- Shows a robot's state by colour, all round its hand, to people standing nearby.
- Heights are from the tool face, radii from the hand's axis.
- Light arrives through eight 4 mm rods that end at radius 40.9, z 11.5, evenly spaced.
- Below: a metal shoulder at z 7, out to radius 43. Behind: a metal wall of radius 40.98.
- Above: the hand's body, underside at z 14, outside radius 45.
- Dust, splashes and knocks from workpieces. Water must not get in behind it.
- 1,000 a year.

The ring has to pass light, take knocks and close the groove between shoulder and body. Polycarbonate passes light and is tough, and moulding gives the whole section in one shot with no machining. It must be a milky, light-diffusing grade: in a clear one the rods would show as eight spots 32 mm apart. The ring will still be brighter at the rods, and a first moulding has to show whether the lengths between them are bright enough.

The outside starts at radius 43, flush with the shoulder, and slopes out to 44.7 at z 10. It then runs almost straight up to 44.8, so it stays 0.2 mm inside the body, and a flat side that comes square against the hand meets metal first. A corner, or a knock aslant from below, strikes the ring itself, which has to take it.

Its inside radius grows from 41.1 to 41.6 toward the top, and the outside widens the same way. Both surfaces therefore release from the mould, which parts at the upper edge. The small inner gap takes a clear adhesive, through which the rods shine into the ring. The adhesive must run all round without a break, as it alone stops water that creeps in between ring and shoulder.

The top ends at z 13.8. The 0.2 mm left under the body is filled with clear silicone, which seals it and takes up tolerance.

The model, in build123d:

```python
"""Light ring, with z from the tool face. Of the arm's joint sizes below, it uses only SMALL.r, which is also the outside radius of the hand's body."""

from dataclasses import dataclass
from build123d import *

HOOP_T = 1.5
BOARD_T = 1.6
LANE, SWEEP = 2.6, 2  # trunk and camera line lie this far to each side of a tube's axis, and this far back before they bend out of it
CAMERA_PLUG = (15, 5, 7)
STRAP_BACK = 3.1


@dataclass(eq=False)
class Joint:
    """One size of joint module. Its origin is where the port's axis crosses its own; z runs to the cap and x into the port. Round sizes are radii."""

    name: str
    r: float
    top: float
    offset: float  # to the axis of the housing that its output carries
    neck: float  # where the port's hoop begins
    hoop: float
    port: float
    blend: float
    band_low: tuple  # heights opposite the port and at the port
    band_high: tuple
    crown: float  # radius of the cap's edge
    socket: float
    m: int  # thread of the main screws
    rim_screws: int
    plate: float
    gear_flange: float
    gear_flange_t: float
    gear_bolts: float
    gear_body: float
    gear_depth: float
    gear_out: float
    gear_length: float
    gear_bore: float
    gear_shaft: float
    output: float
    output_bolts: float
    input: float
    input_bolts: float
    stator: float
    stack: float
    coil: float
    air_gap: float
    rotor_bore: float
    carrier: float
    journal: float
    bearing: float
    web: float
    brake: float  # added to the radii of the brake
    tube: float  # at its turned ends
    tube_stock: float
    tube_bearing: float
    board_post: float
    cap_post: int  # length of the cap's standoffs
    plate_post: int  # length of the cable plate's standoffs
    cap_screws: tuple
    lead_out: int  # where the motor's leads leave
    trunk: float  # diameter of the cable for power, bus and stop lines
    plug: tuple  # its connector, which passes through the cable tube: mated length, width, height
    wire: float  # diameter of a motor lead
    slip: float  # N m at which the ratchet slips

    def __post_init__(s):
        s.face = s.neck + s.hoop
        s.hoop_seat = s.port - HOOP_T + 0.5
        s.mate = s.face - s.offset
        s.skirt = s.mate + 0.5
        s.out_z = s.mate - s.hoop + s.plate
        s.seat = s.out_z + s.gear_out
        s.ring = (s.seat + 3, s.seat + 9.3)
        s.in_z = s.out_z - 1 + s.gear_length
        s.stack_z = s.in_z + 3
        s.ceiling = s.stack_z + s.stack + s.coil + 1
        s.deck = s.ceiling + 4
        s.shaft_end = s.deck + 12
        s.tube_bearing_z = s.shaft_end - 1.5 - TUBE_BEARING_W
        s.tube_bore = s.tube - 1.05
        s.encoder_z = s.deck + 19
        s.board_z = s.deck + DISC_T + BOARD_POST + BOARD_SHIM
        s.board_top = s.board_z + BOARD_T
        s.post = s.carrier + 3.5  # the cap's standoffs: the corners of their nuts pass the carrier by 0.3
        s.cap_seat = s.deck + DISC_T + s.cap_post
        s.boss = BOSS_R + s.brake
        s.guide = (s.stator - 1.2 + s.carrier) / 2  # the guide pins stand in the middle of the carrier's wall
        s.axle = s.guide + AXLE_BACK
        s.lining = s.journal + LINING_W
        s.clamp = round(1000 * s.slip / (LINING_FRICTION * (s.journal + s.lining)))  # newtons on the two linings
        s.drop = s.carrier + 4  # where the cables pass the motor
        s.bend = round(3.1 * s.trunk)
        s.camera_y = LANE - (s.plug[1] + CAMERA_PLUG[1]) / 2 - 1.1
        s.trunk_z = s.board_top + s.plate_post - s.trunk / 2
        s.ties = (SWEEP - s.bend - 1, s.tube + 1.7 + s.plug[0] + STRAP_BACK)  # x of the ties on the trunks from the tube and from the port
        s.brow = max(s.drop - s.bend, s.ties[1] - 0.9)  # where the cables turn down off the board


DISC_T = 1.52
BOSS_R = 23.5
LINING_W = 4
LINING_FRICTION = 0.4
AXLE_BACK = 5.1
TUBE_BEARING_W = 4
BOARD_POST, BOARD_SHIM = 20, 0.5  # shims of 0.1 to 1 set the readers 0.5 over the motor's ring; the tube's end puts the output's ring level with it
SMALL = Joint("Small", r=45, top=60, offset=106, neck=48, hoop=7, port=44, blend=10, band_low=(0, 47), band_high=(14, 50), crown=4,
              cap_screws=(60, 180, 300),
              socket=39.5, m=3, rim_screws=8, plate=4,
              gear_flange=42, gear_flange_t=7, gear_bolts=37, gear_body=32, gear_depth=28.5, gear_out=20, gear_length=56.5, gear_bore=9.5, gear_shaft=12,  # size 17
              output=27, output_bolts=20, input=16, input_bolts=12.75,
              stator=30, stack=10, coil=4.5, air_gap=21.5, rotor_bore=16.5,
              carrier=34, journal=15, bearing=21, web=2, brake=0, tube=7.5, tube_stock=15.875 / 2, tube_bearing=10.5, slip=0.45,
              board_post=37.5, cap_post=28, plate_post=5, lead_out=230, trunk=4.2, plug=(15, 10.2, 5.2), wire=1.6)
HAND_FOOT = 14
LIGHT_Z = 7
LIGHT_R = 41
LIGHT_TOP = HAND_FOOT - 0.2  # the gap is filled with clear silicone


def turned(points, mode=Mode.ADD, at=Location(), rounds=()):
    """Revolves an outline of (radius, z) about the z of a place; rounds: (corner's number, radius)."""
    with BuildSketch(Plane(at * Plane.XZ.location)) as outline:
        with BuildLine():
            Polyline(*points, close=True)
        make_face()
        for corner, radius in rounds:
            fillet(outline.vertices().sort_by_distance((*points[corner], 0))[0], radius)
    return revolve(outline.sketch, at.z_axis, mode=mode)


with BuildPart() as part:
    turned([(LIGHT_R + 0.1, LIGHT_Z), (LIGHT_R + 2, LIGHT_Z), (SMALL.r - 0.3, LIGHT_Z + 3), (SMALL.r - 0.2, LIGHT_TOP), (LIGHT_R + 0.6, LIGHT_TOP)])

result = part.part
```
